- Visible front of a shallow drawer, with the place where fingers pull it. Two per pedestal, 40,000 a year.
- Datum: middle of the front's lower edge, in the plane of the case's face. The case is 381 wide.
- The next face above starts 156 up over one drawer and 156.5 over the other. All faces in the row stand 22 ahead of the datum plane.
- Drawer floor: underside 0.9 up, 308 wide, starting 2 ahead.
- Drawer's inner wall: front face 2 ahead, rising to 147.7 up.
- Rubber bumpers 2 thick must meet the case 184 left and right.
- Load: 50 N in normal use; 220 N when someone tugs at a locked drawer.
- Dry office; bare fingers.

Fingers need a hold, and a separate handle would stand out from the row, so the sheet itself makes the pull. The top 30 mm is set back as a recess about 19 deep. Over it the top edge folds forward and down into a 7 mm lip, which leaves a 23 mm opening for the fingers. The lip's corners are rounded to 3. Its lower edge, where bare fingers pull, could cut them if it were left square as sheared, so the die coins it to a 0.3 radius front and back, along its whole length and round the corners.

The recess's back wall lies against the inner wall, where it is welded, and carries the bumpers behind its ends. A 14 mm tongue at the bottom welds under the floor.

With 0.91 mild steel and a hand 80 wide, a 220 N tug bends the lip at 220 × 6.5 / 11 = 130 MPa, under the 140 at which this sheet may yield. The front is 153 high, which leaves a gap of 3 or 3.5. A progressive die makes the pull, a brake turns the ends, and powder coating follows welding.

The part in CadQuery (millimetres):

```python
"""Box front."""

import cadquery as cq

T = 0.76  # 22 gauge: panels, fascia, drawer bodies
TF = 0.91  # 20 gauge: fronts, middle and rear rails, uprights
R, GAP = 1, 0.5  # inside radius of bends; room between flanges
CORNER, CORNER_F = (R + t + GAP for t in (T, TF))  # a flange stops so far short of a corner
LAP = 14  # spot-welded flanges
W = 381
PROUD = 22  # fascia and fronts ahead of the case
BOX_H = 153
PULL_H, LIP_H, LIP_R = 30, 7, 3
EDGE_R = 0.3  # coined on both sides of the lip's lower edge, for bare fingers
BUMPER_H = 2
BODY_W = 308
ABOVE = (True, True, False)


def both(x, *rest):
    """A place and its mirror image across the middle."""
    return [(-x, *rest), (x, *rest)]


def folded(sheet, points, t, length, r=R):
    """Sheet bent square along a centre line, reaching equally to both sides of the workplane."""
    line = [cq.Vector(*p) for p in points]
    setback = r + t / 2
    for i, side in enumerate((line, line[::-1])):  # out along one skin, back along the other
        steps = [(b - a).normalized() for a, b in zip(side, side[1:])]
        skins = [cq.Vector(-d.y, d.x) * (t / 2) for d in steps]
        start, end = side[0] + skins[0], side[-1] + skins[-1]
        sheet = sheet.lineTo(start.x, start.y) if i else sheet.moveTo(start.x, start.y)
        for j, corner in enumerate(side[1:-1]):
            a = corner - steps[j] * setback + skins[j]
            b = corner + steps[j + 1] * setback + skins[j + 1]
            sheet = sheet.lineTo(a.x, a.y).tangentArcPoint((b.x, b.y), relative=False)
        sheet = sheet.lineTo(end.x, end.y)
    return sheet.close().extrude(length / 2, both=True)


h = BOX_H

x, face, recess, rear = (W - TF) / 2, TF / 2 - PROUD, -BUMPER_H - TF / 2, -BUMPER_H
pan, top = h - PULL_H, h - TF / 2
ledge = pan - TF / 2
edge, root = h - LIP_H, h - TF - 2 * R  # the lip's lower edge, and where its rounding stops, short of the bend
section = [(rear, TF / 2), (face, TF / 2), (face, ledge), (recess, ledge), (recess, top), (face, top), (face, root)]

front = folded(cq.Workplane("YZ"), section, TF, W)

# the lip below its bend: corners rounded, then the edge coined, which runs on round them
lip = (
    cq.Workplane("XY", origin=(0, face, edge))
    .box(W, TF, root - edge, centered=ABOVE)
    .faces("<Z")
    .edges("|Y")
    .fillet(LIP_R)
    .faces("<Z")
    .edges("|X")
    .fillet(EDGE_R)
)
front = front.union(lip)

# corner reliefs
reliefs = cq.Workplane("XY").pushPoints(both(W / 2, -PROUD)).box(2 * CORNER_F, 2 * CORNER_F, pan, centered=ABOVE)
front = front.cut(reliefs)

front = front.union(
    folded(
        cq.Workplane("XY", origin=(0, 0, pan / 2)),
        [(-x, rear), (-x, face), (x, face), (x, rear)],
        TF,
        pan - 2 * CORNER_F,
    )
)

# the ends close the corners
depth = PROUD + rear - CORNER_F
ends = (
    cq.Workplane("XY")
    .pushPoints(both(x, rear - depth, pan / 2))
    .box(TF, depth, pan - 2 * (TF + GAP), centered=(True, False, True))
)
front = front.union(ends)

# tongue under the drawer's floor
tongue = cq.Workplane("XY", origin=(0, rear, 0)).box(BODY_W - 2 * CORNER, LAP, TF, centered=(True, False, False))
front = front.union(tongue)

result = front
```
